This fixed ring of a robot joint's gear unit carries the turning output flange on 44 crossed rollers, Ø3 x 2.9 mm, centred on Ø42.5 at 9.75 mm behind the output face, the datum for all depths; in a crash the worst roller presses with 360 N. A 38 x 47 x 4 shaft seal sits with its face at 1.0 mm, the flange is Ø42 from 6.2 to 14 mm, and at 16.5 mm a ring gear butts on, centred by a Ø49.496 nose that ends at 14.8 mm and must squeeze a 47 x 1 O-ring by 20% around a Ø47.2 lip reaching 14.2 mm. The customer's Ø62 H7 bore surrounds the ring, whose front mounting face is at 0.5 mm; ten M3 bolts on Ø56 pass through, five M2 screws midway between them reach 5 mm in from the ring gear, and 5,000 are needed a year.

Rollers tilted at 45° need a 90° groove, and I grind it straight into the ring. Its floor lies at radius 23.65 mm and the M3 holes begin at 26.25 mm, so the 2.6 mm between them has no room for a separate race. The 360 N bears on 1.8 mm of flank, about 2,200 MPa, which calls for 100Cr6 with a hardened raceway. The ring is turned from tube, drilled and tapped while soft, then hardened and ground.

The Ø43 bore clears the flange by 0.5 mm all round. The Ø47 H8 seal seat runs to 6.2 mm, 1.2 mm past the seal, so the pressing tool sets the seal's depth. At the rear, a Ø49.5 H5 recess centres the nose. Its floor at 14.0 mm leaves 0.8 mm for the 1 mm O-ring, which is the 20% squeeze. The M2 threads are 6 mm deep, so the screws cannot run out of thread.

CAD program (FreeCAD, mm):

```python
"""Housing ring. The housing, which is also the outer ring of the output bearing."""

from math import radians, sqrt, tan

import FreeCAD as App
import Part
from FreeCAD import Vector

BODY_D = 62.0  # h7
FRONT_Z = 0.5  # front mounting face; the flange stands this far proud of it
JOINT_Z = 16.5  # where housing ring and circular spline meet
EDGE = 0.3  # broken edges and lead-ins
MOUTH = 0.5  # lead-in of the seal's seat
UNDERCUT_W = 0.8  # at ground shoulders
BOLT_PCD, BOLTS, BOLT_HOLE_D, BOLT_SINK_D = 56.0, 10, 3.5, 4.3  # for the user's M3 through bolts
SPIGOT_D = 49.5  # H5; the rear recess, which centres the ring gear's nose
RECESS_UNDERCUT_D = 49.9
DRILL_POINT = 140.0
M2 = dict(d=2.0, pitch=0.4, core=1.6, clear=2.4, head=3.8, key=1.5)
TAP_SINK = 0.4
RING_SCREWS = 5
RING_SCREW_ANGLE = 180 / BOLTS
RING_THREAD_DEPTH, RING_DRILL_DEPTH = 6.0, 7.5
RACE_D, RACE_Z = 42.5, 9.75
ROLLER_D = 3.0
RACE_HALF = ROLLER_D / sqrt(2)  # from a roller's centre to the root of a 90 degree groove
RELIEF_W, RELIEF_DEPTH = 1.2, 2.4  # at each root; its depth counts from the pitch circle
HOUSING_BORE_D = 43.0
BEARING_FRONT_Z, BEARING_REAR_Z = 6.2, 14.0
SEAL_D = 47.0
SEAL_UNDERCUT_D = 48.0


def point_depth(d):
    """How far a drill's point reaches past its full diameter."""
    return d / 2 / tan(radians(DRILL_POINT / 2))


def vee(land_r, side):
    """A raceway's (r, z) from front to rear, with its relief; side is 1 for the outer groove and -1 for the inner."""
    root, floor = RACE_D / 2 + side * RACE_HALF, RACE_D / 2 + side * RELIEF_DEPTH
    half = [(land_r, abs(root - land_r)), (root - side * RELIEF_W / 2, RELIEF_W / 2), (floor, RELIEF_W / 2)]
    return [(r, RACE_Z - h) for r, h in half] + [(r, RACE_Z + h) for r, h in reversed(half)]


def revolved(*points):
    """A closed (r, z) outline, revolved about Z."""
    corners = [Vector(r, 0, z) for r, z in points]
    outline = Part.Face(Part.makePolygon(corners + corners[:1]))
    return outline.revolve(Vector(0, 0, 0), Vector(0, 0, 1), 360)


def undercut(from_d, to_d, z):
    """A groove that runs from z toward the rear."""
    return revolved((from_d / 2, z), (to_d / 2, z), (to_d / 2, z + UNDERCUT_W), (from_d / 2, z + UNDERCUT_W))


def rims(part, *places):
    """The round edges at these (r, z)."""
    return [edge for edge in part.Edges if isinstance(edge.Curve, Part.Circle)
            and any(abs(edge.Curve.Radius - r) + abs(edge.Curve.Center.z - z) < 1e-4 for r, z in places)]


def tapped_hole(thread, depth, drilled, sink_d=None):
    """A blind tapped hole from z = 0 toward +Z: countersink, thread, tap drill and point."""
    r, core, sink = thread["d"] / 2, thread["core"] / 2, (sink_d or thread["d"] + TAP_SINK) / 2
    return revolved((0, 0), (sink, 0), (r, sink - r), (r, depth), (core, depth), (core, drilled),
                    (0, drilled + point_depth(2 * core)))


def sunk_hole(d, sink_d, z0, z1):
    """A hole through two faces, chamfered at both mouths."""
    r, sink = d / 2, sink_d / 2
    return revolved((0, z0), (sink, z0), (r, z0 + sink - r), (r, z1 - sink + r), (sink, z1), (0, z1))


def from_rear(hole, z):
    """Turns a blind hole round, so that it enters at z and runs toward the output."""
    turn = App.Placement(Vector(0, 0, z), App.Rotation(Vector(1, 0, 0), 180))
    return hole.transformed(turn.toMatrix())


def on_circle(shape, radius, count, start=0):
    """Copies of a shape, evenly spaced on a circle about Z."""
    first = shape.translated(Vector(radius, 0, 0))
    return [first.rotated(Vector(0, 0, 0), Vector(0, 0, 1), start + i * 360 / count) for i in range(count)]


r, bore, seat, recess = BODY_D / 2, HOUSING_BORE_D / 2, SEAL_D / 2, SPIGOT_D / 2
ring = revolved((r, FRONT_Z), (seat, FRONT_Z), (seat, BEARING_FRONT_Z), (bore, BEARING_FRONT_Z),
                (bore, BEARING_REAR_Z), (recess, BEARING_REAR_Z), (recess, JOINT_Z), (r, JOINT_Z))
ring = ring.makeChamfer(EDGE, rims(ring, (r, FRONT_Z), (r, JOINT_Z), (recess, JOINT_Z),
                                   (bore, BEARING_FRONT_Z), (bore, BEARING_REAR_Z)))
ring = ring.makeChamfer(MOUTH, rims(ring, (seat, FRONT_Z)))
ring = ring.cut(revolved(*vee(bore, 1)))
ring = ring.cut(undercut(SEAL_D, SEAL_UNDERCUT_D, BEARING_FRONT_Z - UNDERCUT_W))
ring = ring.cut(undercut(SPIGOT_D, RECESS_UNDERCUT_D, BEARING_REAR_Z)).removeSplitter()
bolt_hole = sunk_hole(BOLT_HOLE_D, BOLT_SINK_D, FRONT_Z, JOINT_Z)
ring = ring.cut(on_circle(bolt_hole, BOLT_PCD / 2, BOLTS))
screw_hole = from_rear(tapped_hole(M2, RING_THREAD_DEPTH, RING_DRILL_DEPTH), JOINT_Z)
ring = ring.cut(on_circle(screw_hole, BOLT_PCD / 2, RING_SCREWS, RING_SCREW_ANGLE))

result = ring.removeSplitter()
Part.show(result)
```
